This lever turns a robot's tray shaft and tells two switches where the tray is. Datum is the shaft's axis, seen from the rear, angles anticlockwise from the robot's right, tray level.

The shaft is 18 mm, with a 6 x 6 mm key at 0 degrees that stands 2.5 mm proud. A pull rod's pin, pressed in at 8.03 mm, sits 42 mm out at 242 degrees. The lever turns 75 degrees anticlockwise.

Two inductive switches, 31 mm out at 131.6 and 219.4 degrees, must trip 1 degree before the level and the tipped end. If the tray jams, the rod pulls 1.6 kN at 32 mm from the axis: 51 N m. A guard stands 38.5 mm to the left and the chassis 52 mm below. 2,000 a year.

A jam decides the thickness. At the shaft's surface 51 N m is 5.7 kN on the key, which bears on 2.5 mm of the hub's keyway. In 10 mm plate that is 227 MPa, against 355 for S355. A 6 mm plate would see 378 MPa and yield.

The outline is laser cut. Both bores are reamed in one jig, which holds the 42 mm centres, and the keyway is broached. The hub is 36 mm across, with an M4 set screw over the key. The pin's limb is 16 mm wide and sees about 75 MPa at the hub from the pull in its own plane.

A second limb at 138 degrees is the switches' flag. The switches' angles leave 12.8 degrees once the 75 of travel is taken off. With 1 degree of lead at each end the flag must span 14.8, which is 8 mm at that radius. It reaches 36 mm and clears the guard. Zinc plating finishes it.

CAD program (FreeCAD, mm):

```python
"""Tray lever."""

import math
import FreeCAD as App
import Part
from FreeCAD import Vector

LEVER_L = 42
LEVER_ANGLE = -118
FLAG_L, FLAG_W, FLAG_ANGLE = 31, 8, 138
LINK_T = 10
SHAFT_D = 12
HINGE_D = 18
KEY_W = {SHAFT_D: 4, HINGE_D: 6}
KEY_TOP = {SHAFT_D: 7.8, HINGE_D: 11.8}
HUB_R = {SHAFT_D: 13, HINGE_D: 18}
PIN_D = 8
LEAD_IN = 0.5
X = Vector(1, 0, 0)
Z = Vector(0, 0, 1)


def polar(r, angle, z=0):
    return Vector(r * math.cos(math.radians(angle)), r * math.sin(math.radians(angle)), z)


def limb(long, angle, r):
    """Bar from the hub centre, with a round far end."""
    a, b = Vector(0, -r, 0), Vector(long, -r, 0)
    c, d = Vector(long, r, 0), Vector(0, r, 0)
    outline = Part.Wire([
        Part.LineSegment(a, b).toShape(),
        Part.Arc(b, Vector(long + r, 0, 0), c).toShape(),
        Part.LineSegment(c, d).toShape(),
        Part.LineSegment(d, a).toShape(),
    ])
    return Part.Face(outline).extrude(Z * LINK_T).rotated(Vector(), Z, angle)


bore = HINGE_D
limbs = [(LEVER_L, LEVER_ANGLE, 8), (FLAG_L + 1, FLAG_ANGLE, FLAG_W / 2)]

# The hub's seam lies inside the lever
hub = Part.makeCylinder(HUB_R[bore], LINK_T).rotated(Vector(), Z, LEVER_ANGLE)
link = hub.multiFuse([limb(*size) for size in limbs]).removeSplitter()
link = link.cut(Part.makeBox(KEY_TOP[bore], KEY_W[bore], LINK_T, Vector(0, -KEY_W[bore] / 2, 0)))

for d, mouth, inward in ((bore, Vector(), Z), (PIN_D, polar(*limbs[0][:2], LINK_T), -Z)):
    link = link.cut(Part.makeCylinder(d / 2, LINK_T, mouth, inward))
    link = link.cut(Part.makeCone(d / 2 + LEAD_IN, d / 2, LEAD_IN, mouth, inward))

link = link.cut(Part.makeCylinder(2, HUB_R[bore] + 1, Vector(0, 0, LINK_T / 2), X))  # M4

result = link
Part.show(result)
```
